Each leg of a toy knight robot wears a piece of armour over its shin and knee, 120,000 a year in all, and the same piece has to suit left and right. Take the leg's middle as datum, with heights from the floor. The leg is a two-part shell, 37 mm wide, whose front face lies about 19 mm forward and has its seam down the middle. In that seam are two 4.1 mm holes, at heights of 48 and 108 mm. The foot's top is at 35 mm, and the leg rocks 4.6 degrees each way over it. A thin emblem, 13.6 mm wide, will be stuck to the front between 53 and 107 mm. The armour is blue, carries no working load, and takes knocks when the toy falls.

A hollow shell in blue ABS, moulded with an even 1.5 mm wall, takes knocks without paint to chip. It is symmetric, so one mould serves both legs.

The shell is 44 mm wide, which leaves about 2 mm beside the leg, and runs from 37 mm to about 135 mm high. Its rear edge follows the side of the leg up to 98 mm and then sweeps forward to the knee's point.

Two pegs reach back from the shell into the leg's seam. Their tips are 4.0 mm for the 4.1 mm holes. Cemented there, each peg also ties the two leg shells together. The pegs are bored out from the tip, because a solid peg would sink the face in front of it. Bores that stopped 33 mm forward would end 1.5 mm short of the back of the face at the lower peg and 6.3 mm short at the upper, and the face would still sink there. So they run on to 35.0 mm and 39.4 mm, which leaves about 1 mm of face in front of each at the thinnest. At 39.8 mm the upper one would leave only 0.6 mm at its lower edge, because the face slopes there. The pegs' own wall counts too: 5.6 mm across round a 1.8 mm bore, it would be 1.9 mm thick, more than the face's 1.5 mm, and would still sink it. Each peg is therefore a tube, 4.0 mm across at the tip and 4.2 mm at the face, with a bore of 2.4 mm at its inner end, which brings its wall there down to 0.9 mm, 60% of the face's. Four ribs along it, 0.9 mm thick at the face and 6 mm across in all, end 19.3 mm forward and limit the depth. At 8 mm across, one of the upper peg's would run behind the groove at the knee, where the face is only 0.9 mm thick. Tubes and ribs have a mere quarter of a degree of draft, so a sleeve in the mould pushes each peg off its core pin.

Eleven slots on each side of the face start 9.4 mm from the middle, clear of the emblem's 6.8 mm. A domed boss in a ring groove marks the knee. Solid, it would be about 3.2 mm thick or twice the wall, and would sink too, so it has a hollow behind it, 3.4 mm across and reaching 43.5 mm forward, which leaves 1.5 mm at the crown.

The model, in CadQuery:

```python
"""Shin guard."""

import math
import cadquery as cq

WALL = 1.6
DRAFT, SHELL_DRAFT = 1, 2
GUARD_OUTLINE = [(22, 37, 1), (21.6, 102, 50), (14, 126, 22), (4.5, 135.5, 7)]
GUARD_ROWS = [
    (35, 37.5, 12.5, 1), (55, 35.6, 15, 1.2), (80, 35.4, 17, 1.5), (100, 38.6, 15.5, 1.6),
    (117, 43.4, 11.5, 1.4), (130, 45.5, 6.5, 1.1), (140, 45, 3, 0.9),
]
KNEE_BEVEL = (39, 0.6)  # how far forward the bevel round the knee's point begins, and its slope
GUARD_BACK = [(0, 30), (0, 98), (-8, 106), (-21, 117), (-31, 128), (-34, 145)]
GUARD_PEGS = [(48, 35), (108, 39.4)]  # height, and how far forward the bore runs
GUARD_VENTS, KNEE_BOSS_Z = 11, 117
FRONT = cq.Plane.named("XZ")
BOTH = (1, -1)
SEAM = 37  # degrees: revolved faces start away from the partings


def tan(degrees):
    return math.tan(math.radians(degrees))


def flip(points, side=-1):
    return [(side * p[0], *p[1:]) for p in points]


def whole(half):
    """A symmetric outline from its half at +x."""
    return half + flip([p for p in reversed(half) if p[0]])


def outline(points, inset=0.0, height=0.0):
    """A closed wire through corners (u, v, radius), drawn in by inset."""
    def around(items):
        return zip(items[-1:] + items[:-1], items, items[1:] + items[:1])

    given = [cq.Vector(p[0], p[1], height) for p in points]
    hand = math.copysign(1, sum(a.cross(b).z for a, b, _ in around(given)))
    ways = [((b - a).normalized(), (c - b).normalized()) for a, b, c in around(given)]
    corners = [b + cq.Vector(0, 0, hand).cross(u + v) * (inset / (1 + u.dot(v))) for b, (u, v) in zip(given, ways)]
    stops = []
    for (a, b, c), (u, v), point in zip(around(corners), ways, points):
        turn = math.atan2(u.cross(v).z, u.dot(v))
        if len(point) > 2 and point[2]:
            r = max(point[2] - inset * hand * math.copysign(1, turn), 0.2)
            run = min(r * math.tan(abs(turn) / 2), 0.49 * (b - a).Length, 0.49 * (c - b).Length)
            stops.append((b - u * run, b + (v - u).normalized() * (run * math.tan(abs(turn) / 4)), b + v * run))
        else:
            stops.append((b,))
    edges = []
    for _, stop, following in around(stops):
        edges += [cq.Edge.makeThreePointArc(*stop)] if len(stop) > 1 else []
        edges.append(cq.Edge.makeLine(stop[-1], following[0]))
    return cq.Wire.assembleEdges(edges)


def terrace(plane, points, levels):
    """An outline lofted through levels (height, inset)."""
    wires = [outline(points, inset, h).moved(cq.Location(plane)) for h, inset in levels]
    return cq.Workplane(obj=cq.Solid.makeLoft(wires, True))


def section(z):
    """A workplane (radius, distance forward) for profiles revolved about the forward axis at height z."""
    c, s = math.cos(math.radians(SEAM)), math.sin(math.radians(SEAM))
    return cq.Workplane(cq.Plane(origin=(0, 0, z), xDir=(c, 0, s), normal=(s, 0, -c)))


def turned(profile, z):
    """A profile (radius, distance forward) revolved about the forward axis at height z."""
    return section(z).polyline(profile).close().revolve(360, (0, 0, 0), (0, 1, 0))


def peg(z, d, h0, h1, draft=0.0):
    """A round peg or hole, d across at h1 and wider by its draft toward h0."""
    return turned([(0, h0), (d / 2 + abs(h1 - h0) * tan(draft), h0), (d / 2, h1), (0, h1)], z)


def button(z, d, h0, h1, h2):
    """A drafted peg up to h1, domed to h2."""
    r, rise = d / 2, h2 - h1
    sphere = (r * r + rise * rise) / (2 * rise)
    crown = (r / 2, h2 - (sphere - math.sqrt(sphere**2 - r * r / 4)))
    return (
        section(z)
        .moveTo(0, h0)
        .lineTo(r + (h1 - h0) * tan(SHELL_DRAFT), h0)
        .lineTo(r, h1)
        .threePointArc(crown, (0, h2))
        .close()
        .revolve(360, (0, 0, 0), (0, 1, 0))
    )


def even(rows, count=14):
    """Rows at even steps, on curves that pass through the given ones and never overshoot them."""
    steps = [math.hypot(b[0] - a[0], max(abs(v - u) for u, v in zip(a[1:], b[1:]))) for a, b in zip(rows, rows[1:])]
    rates = [[(v - u) / h for u, v in zip(a, b)] for a, b, h in zip(rows, rows[1:], steps)]
    slopes = [rates[0], *([2 * p * q / (p + q) if p * q > 0 else 0 for p, q in zip(a, b)] for a, b in zip(rates, rates[1:])), rates[-1]]
    out = []
    for i in range(count):
        s, k = i * sum(steps) / (count - 1), 0
        while k < len(steps) - 1 and s > steps[k]:
            s, k = s - steps[k], k + 1
        t, h = s / steps[k], steps[k]
        out.append([
            (1 + 2 * t) * (1 - t) ** 2 * a + t * (1 - t) ** 2 * h * p + t * t * (3 - 2 * t) * b + t * t * (t - 1) * h * q
            for a, b, p, q in zip(rows[k], rows[k + 1], slopes[k], slopes[k + 1])
        ])
    return out


def guard_face(wall=0.0):
    """The hollowed front of the shin guard, with its two bevels, about the leg's middle."""
    wires = [
        outline(
            whole([(27, 6), (27, (27 - w) * slope + 1.4 - front), (w, 1.4 - front, 2.5), (0, -front - 0.3, 40)]),
            wall,
            z,
        )
        for z, front, w, slope in even(GUARD_ROWS, 10)
    ]
    return cq.Workplane(obj=cq.Solid.makeLoft(wires))


def guard_body(wall=0.0):
    start, slope = KNEE_BEVEL
    edge = whole([(GUARD_OUTLINE[0][0], GUARD_OUTLINE[0][1] - 1.9 * bool(wall) - wall, GUARD_OUTLINE[0][2]), *GUARD_OUTLINE[1:]])
    levels = [(-2, wall), (36, wall + 0.9), (start, wall + 1), (start + 9, wall * 1.15 + 1 + 9 * slope)]
    return terrace(FRONT, edge, levels).intersect(guard_face(wall))


def behind_guard():
    return cq.Workplane("YZ").polyline([*GUARD_BACK, (30, 145), (30, 30)]).close().extrude(50, both=True)


def guard_vents():
    pitch, middle = 2.5, 82
    vents = cq.Workplane("XZ", origin=(0, -30, middle))
    for k in range(-(GUARD_VENTS // 2), GUARD_VENTS // 2 + 1):
        long = 4.6 - 0.11 * k * k
        for s in BOTH:
            vents = vents.moveTo(s * (9.4 + long / 2), k * pitch).rect(long, 1.2)
    return vents.extrude(12)


def guard_peg(z, root):
    """A slim peg, and four ribs along it that stop on the leg."""
    slim = turned([(0, 16.5), (2, 16.5), (2.13, 46), (0, 46)], z)
    length = root + 2 - 19.3
    slimmer = 2 * length * tan(0.25)
    for wide, high in [(6, 0.9), (0.9, 6)]:
        rib = (
            cq.Workplane("XZ", origin=(0, -(root + 2), z))
            .rect(wide, high)
            .workplane(offset=-length)
            .rect(wide - slimmer, high - slimmer)
            .loft(ruled=True)
        )
        slim = slim.union(rib)
    return slim


guard = guard_body().cut(guard_body(WALL - 0.1)).cut(behind_guard())

groove = turned([(3.6, 38), (5.8, 38), (5.8, 50), (3.6, 50)], KNEE_BOSS_Z).cut(guard_face(0.6))
guard = (
    guard.cut(groove)
    .union(button(KNEE_BOSS_Z, 6.4, 42, 44, 45))
    .cut(peg(KNEE_BOSS_Z, 3.4, 40, 43.5, DRAFT))  # hollowed from behind, against sinking
    .cut(guard_vents())
)

# Hollow pegs into the leg's seam, bored into the back of the face
skin = guard_face(WALL / 2)
for z, root in GUARD_PEGS:
    guard = guard.union(guard_peg(z, root).intersect(skin))
for z, root in GUARD_PEGS:
    guard = guard.cut(peg(z, 2.4, 16, root, 0.25))

result = guard
```
